A servo motor's twelve coils have 24 loose wire ends. This piece joins them into three strings of four and a star point, and takes the three supply leads. Angles are seen from the shaft's tip, from the horizontal.
- Teeth stand at 15° and every 30° after. Each coil's wires, 1.2 mm bare, arrive at radius 52.7 and +6.4° from its tooth, and at radius 51.4 and -11.0°.
- Three solder barrels are centred at radius 43, at 60°, 90° and 120°. Each has two 1.5 mm pins, 4 mm apart, in line with 120°, 90° and 60°.
- It rests on the insulators behind the stator, in a bore of 120 mm. The wires reach 2.8 mm past its front face.
- A rotor 72.6 mm across is later lowered through its middle.
- 8.3 A steady, 24.9 A peak, in a hot motor.
- 20,000 a year.

Joining 24 wire ends by hand would take time and invite crossed coils. A drilled FR4 board puts every end in its own place, and copper tracks make the joins.

A bare drilled ring would join none of the 24 ends. So both faces have tracks, 3 mm wide in copper 0.105 mm thick, and every hole has solder pads and is plated; the sizes below are after plating. Such a track has a section of 0.315 mm², and 8.3 A warms a single one by about 5 K in free air.

All the tracks together are 0.7 m long and lose about 4 W when hot. The ring's two faces, 106 cm², would need to be nearly 40 K warmer than still air to shed that, which makes about 140 °C in air of 100 °C. So the FR4 is a grade with its glass transition at 170 °C.

Counted from 0 at 75°, U runs through coils 2, 3, 9 and 8, V through 0, 1, 6 and 7, and W through 11, 10, 4 and 5. Neighbours are joined in opposite senses, for the rotor's ten poles. Fed in the order U, V, W, the motor turns clockwise, seen from the shaft's tip. The long joins across the ring can't all pass each other on two faces, so one of them changes face through a plated hole of its own, 1.3 mm from the ring's inner edge.

Different joins keep at least 0.8 mm apart. For the 311 V peak of a 220 V supply that needs a coating, so the tracks get solder mask, and the soldered ends get varnish.

The board is a ring, 112 mm outside and 76 inside. The inside leaves 1.7 mm all round for the rotor on its way in. The outside leaves 4 mm to the bore and 2.5 mm of board beyond the outermost wire holes.

At 1.6 mm thick, copper included, it lets the wires stand out 1.2 mm for their solder. Their holes are 1.6 mm, so 24 ends of 1.2 mm wire can be threaded together. The barrels' pins have holes of 1.8 mm. The innermost of these keeps about 2 mm of board to the ring's edge.

The part in CadQuery (millimetres):

```python
"""Connection board. It faces rearward, so its x is the motor's -x."""

import math
import cadquery as cq

TEETH = 12
FIRST_TOOTH = 75  # puts a slot at the top, where the supply leads come in
TOOTH_W = 10
TOOTH_TIP = 38.3
LINER_T = 0.25
WIRE_D = 1.27
WIRE_STEP = 1.3
LAYERS = (range(10, -1, -1), range(1, 10), range(8, 2, -1), range(5, 10))  # places along the tooth, in winding order; first and last are half turns
BOARD_T = 1.6
RING_OD, RING_ID = 112, 76
COIL_HOLE_D = 1.6
TERMINAL_R = 43
TERMINAL_ANGLES = {"U": (120, 60), "V": (90, 90), "W": (60, 120)}  # where each stands, over a gap between two coils, and where its barrel points
TERMINAL_L = 6
TERMINAL_PIN = 1.5
COPPER_T, TRACK_W, PAD_RING = 0.105, 3, 0.5  # the copper of both faces counts into the board's thickness
TRACK_LAP = 2.5  # degrees that an arc runs on past its end holes
# S and F are the start and finish of each coil, counted from 0 at the first tooth.
# An arc has a radius and runs anticlockwise, seen from the shaft's tip, with a spoke to each hole; a run is straight.
FRONT_ARCS = ((49, "F0", "F1"), (47.7, "S2", "S3"), (49, "F4", "F5"), (47.7, "S6", "S7"), (49, "F10", "F11"), (43.9, "bend", "F6"), (40.1, "via", "F9"))
FRONT_RUNS = (("S1", "bend"),)
REAR_ARCS = ((47.7, "S8", "S9"), (42, "S4", "S10"), (47.7, "S5", "F7", "F8"))  # the last is the star point
REAR_RUNS = (("via", "F3"), ("U", "F2"), ("V", "S0"), ("W", "S11"))


def polar(radius, angle):
    return radius * math.cos(math.radians(angle)), radius * math.sin(math.radians(angle))


def turned_by(point, angle):
    c, s = polar(1, angle)
    return point[0] * c - point[1] * s, point[0] * s + point[1] * c


TOOTH_ANGLES = [FIRST_TOOTH + 360 * k / TEETH for k in range(TEETH)]
FORMER_W = TOOTH_W + 2 * LINER_T
FIRST_PLACE = TOOTH_TIP + 1.1


def coil_ends():
    """Start and finish of each coil, seen from the shaft's tip."""
    stations = [(FIRST_PLACE + WIRE_STEP * place, WIRE_STEP * layer + WIRE_D / 2) for layer, places in enumerate(LAYERS) for place in places]
    (x, _), (next_x, out) = stations[-2:]
    start = (stations[0][0], FORMER_W / 2 + stations[0][1])
    finish = ((x + next_x) / 2, -FORMER_W / 2 - out)
    return [[turned_by(p, angle) for p in (start, finish)] for angle in TOOTH_ANGLES]


def terminal_pins():
    """Both pins of each phase terminal, seen from the shaft's tip."""
    pins = {}
    for phase, (angle, way) in TERMINAL_ANGLES.items():
        x, y = polar(TERMINAL_R, angle)
        dx, dy = polar(TERMINAL_L / 3, way)
        pins[phase] = [(x - dx, y - dy), (x + dx, y + dy)]
    return pins


def on_ray(spot, radius):
    """The point at that radius, in the spot's direction from the axis."""
    scale = radius / math.hypot(*spot)
    return spot[0] * scale, spot[1] * scale


def track_spots():
    """The tracks' ends by name, seen from the shaft's tip; U, V and W lie straight outward from the terminals' middles."""
    spots = {end + str(k): at for k, ends in enumerate(coil_ends()) for end, at in zip("SF", ends)}
    spots.update({phase: polar(TERMINAL_R + TERMINAL_L / 3, angle) for phase, (angle, _) in TERMINAL_ANGLES.items()})
    return {**spots, "via": on_ray(spots["F3"], 40.1), "bend": polar(43.9, 132)}


def hole_sets():
    """Diameter and places of the plated holes, seen from the shaft's tip."""
    wires = [at for ends in coil_ends() for at in ends] + [track_spots()["via"]]
    return (COIL_HOLE_D, wires), (TERMINAL_PIN + 0.3, [at for pins in terminal_pins().values() for at in pins])


def copper(arcs, runs):
    """The tracks and pads of one face, seen from the shaft's tip."""
    spots, half = track_spots(), TRACK_W / 2
    straights = [(spots[a], spots[b]) for a, b in runs]
    straights += [(on_ray(spots[name], radius - 1), spots[name]) for radius, *names in arcs for name in names]
    layer = cq.Workplane("XY")
    for radius, *names in arcs:
        first, last = [math.degrees(math.atan2(spots[name][1], spots[name][0])) for name in (names[0], names[-1])]
        start, sweep = first - TRACK_LAP, (last - first) % 360 + 2 * TRACK_LAP
        inner, outer = [[polar(r, start + sweep * part) for part in (0, 0.5, 1)] for r in (radius - half, radius + half)]
        layer = (
            layer.moveTo(*inner[0])
            .threePointArc(inner[1], inner[2])
            .lineTo(*outer[2])
            .threePointArc(outer[1], outer[0])
            .close()
            .extrude(COPPER_T)
        )
    for a, b in straights:
        dx, dy = b[0] - a[0], b[1] - a[1]
        track = (
            cq.Workplane("XY")
            .transformed(offset=((a[0] + b[0]) / 2, (a[1] + b[1]) / 2, 0), rotate=(0, 0, math.degrees(math.atan2(dy, dx))))
            .rect(math.hypot(dx, dy), TRACK_W)
            .extrude(COPPER_T)
        )
        layer = layer.union(track)
    for diameter, places in hole_sets():
        layer = layer.union(cq.Workplane("XY").pushPoints(places).circle(diameter / 2 + PAD_RING).extrude(COPPER_T))
    return layer


board = (
    cq.Workplane("XY")
    .workplane(offset=COPPER_T)
    .circle(RING_OD / 2)
    .circle(RING_ID / 2)
    .extrude(BOARD_T - 2 * COPPER_T)
)
for top, arcs, runs in ((COPPER_T, FRONT_ARCS, FRONT_RUNS), (BOARD_T, REAR_ARCS, REAR_RUNS)):
    # turned over, as the tracks are laid out as seen from the shaft's tip
    board = board.union(copper(arcs, runs).rotate((0, 0, 0), (0, 1, 0), 180).translate((0, 0, top)))
for diameter, places in hole_sets():
    board = board.cut(cq.Workplane("XY").pushPoints([(-x, y) for x, y in places]).circle(diameter / 2).extrude(BOARD_T))

result = board
```
